Hold a 6.35 ±0.13 mm annealed stainless tube against 2.2 kN of blowout force, using a ring pushed by a nut. Datum is the rear face of the sealing ferrule ahead; positive is toward the nut's shoulder.

- **Sealing ferrule:** a 45° conical mouth, 8.1 mm at the datum, narrowing forward to a 6.5 mm bore. The two must be able to close by 0.64 mm.
- **Nut:** 9.9 mm bore. Its shoulder slopes 15° from square, from 1.98 mm at the bore to 2.42 mm at the 6.6 mm tube hole.

The nut turns while it pushes with about 6.3 kN. The tube is fed in through the nut, often with the nut loose and level, and must not catch on this ring. The ring sits outside the gas, in a dry room. Our hardening plant cannot treat austenitic stainless. Make 3,000 a year.

To bite the tube, the ring needs a skin much harder than annealed stainless over a core that bends without cracking. Overaged 17-4PH, plasma nitrided after turning, gives both and suits the hardening plant. The ring isn't tumbled, so its edge stays sharp.

- **Nose:** 30° to the axis against the 45° mouth, so the tip bears first and is turned into the tube.
- **Waist:** 7.9 mm, which follows into the 8.1 mm mouth. The rim starts 1.5 mm behind the tip and leaves 1.0 mm for the 0.64 mm of closing.
- **Rim:** 9.7 mm in the 9.9 mm bore, so the ring can drop only 0.1 mm.
- **Lead-in:** 0.3 mm, opening to 7.1 mm. Even with the ring dropped, it stands 0.15 mm outside the nut's hole, so the tube doesn't catch.
- **Drive face:** sloped 15° to lie flat on the nut's shoulder.

The grip itself is to be proved by burst tests.

CAD program (FreeCAD, mm):

```python
"""Back ferrule. Z = 0 is the tip of the nose, finger-tight 0.5 mm ahead of the sealing ferrule's rear face; +Z is toward the nut's shoulder."""

import math

import FreeCAD as App
import Part
from FreeCAD import Vector

TUBE_BORE = 6.5  # for 6.35 +-0.13 tube to ASTM A269
EDGE = 0.2
DRIVE_ANGLE = 15  # shoulder that drives the back ferrule
NOSE_D = 7.1
BACK_LEN, BACK_MIDDLE, BACK_STEP = 2.8, 1.5, 0.3
BACK_ANGLE = 30  # shallower than the sealing ferrule's 45 degree mouth, so the tip bears first and rolls into the tube
WAIST_D = 7.9  # follows the nose into the mouth, clear of its rim
BACK_D = 9.7  # the nut's bore keeps it in line with the tube
HEEL_D, LEAD_IN = 7.5, 0.3  # rear land, and the chamfer that picks up the tube's end


def rise(d_large, d_small, angle):
    """Length of a cone between two diameters, at an angle from the end face."""
    return (d_large - d_small) / 2 * math.tan(math.radians(angle))


def section(*points):
    """Half section about Z through (diameter, z) points."""
    corners = [Vector(d / 2, 0, z) for d, z in points]
    return Part.Face(Part.makePolygon(corners + corners[:1]))


drive_d = BACK_D - 2 * EDGE  # the broken edge clears the corner of the nut's bore
drive_at = BACK_LEN - rise(drive_d, HEEL_D, DRIVE_ANGLE)
ferrule = section((TUBE_BORE, 0), (NOSE_D, 0), (WAIST_D, rise(WAIST_D, NOSE_D, 90 - BACK_ANGLE)),
                  (WAIST_D, BACK_MIDDLE), (BACK_D, BACK_MIDDLE + BACK_STEP), (BACK_D, drive_at - EDGE),
                  (drive_d, drive_at), (HEEL_D, BACK_LEN), (TUBE_BORE + 2 * LEAD_IN, BACK_LEN),
                  (TUBE_BORE, BACK_LEN - LEAD_IN)).revolve(Vector(0, 0, 0), Vector(0, 0, 1), 360)

result = ferrule
Part.show(result)
```
